This is the bearing tube of a welded steel hinge frame, which swings on a 20 mm upright pin between two fixed plates.

Heights are from the lower plate's inner face; the upper plate is at 219.

- It carries two flanged polymer bushes for the pin: 23 mm outside, body 20 mm long, flange 2 mm thick. One flange runs on each plate, with a few tenths of end play in all.
- It is joined to a 6 mm steel plate at 2 to 8, and to a 35 mm square bar at 177.5 to 212.5.
- Between them it stands inside a square tube with 29 mm of clear width.
- Nothing may stand out below the 6 mm plate, where the flange runs.
- Each bush takes up to 10.5 kN sideways.
- 24 a year, painted with the frame.

The frame is steel and welded, so the sleeve is S355 tube, faced to length on the lathe. At 214.7 mm it leaves 0.3 mm of end play once both 2 mm flanges are added.

The outside is 28 mm, which passes through the 29 mm square tube and leaves a 2.5 mm wall round the bushes. Over a 20 x 20 mm projected area, 10.5 kN puts 26 MPa on each bush.

Welding pulls a thin tube out of round. The bore therefore starts at 22.6 mm, and the 23 mm seats are reamed in a jig after the frame is welded, so both bushes line up. Each seat is 30 mm deep, 10 mm more than the bush. The lower end has a 1.5 mm outside chamfer, which holds the weld flush with the plate's face and leaves the flange a flat place to run.

The model, in CadQuery:

```python
"""Hinge sleeve. Its lower end is z = 0, which is 2 mm above the lower plate's inner face."""

import cadquery as cq

NODE_HEIGHT = 219
BUSH_D, BUSH_FLANGE, BUSH_LENGTH = 23, 2, 20  # flanged polymer bush 20 x 23
SLEEVE_D, SLEEVE_BORE = 28, 22.6
SLEEVE_LENGTH = NODE_HEIGHT - 2 * BUSH_FLANGE - 0.3
SLEEVE_CHAMFER = 1.5  # the chamfer takes a flush weld


def make_hinge_sleeve():
    return (
        cq.Workplane("XY")
        .circle(SLEEVE_D / 2)
        .extrude(SLEEVE_LENGTH)
        .faces("<Z")
        .edges()
        .chamfer(SLEEVE_CHAMFER)
        .faces(">Z")
        .workplane()
        .cboreHole(SLEEVE_BORE, BUSH_D, BUSH_LENGTH + 10)
        .faces("<Z")
        .workplane()
        .hole(BUSH_D, BUSH_LENGTH + 10)
    )


result = make_hinge_sleeve()
```
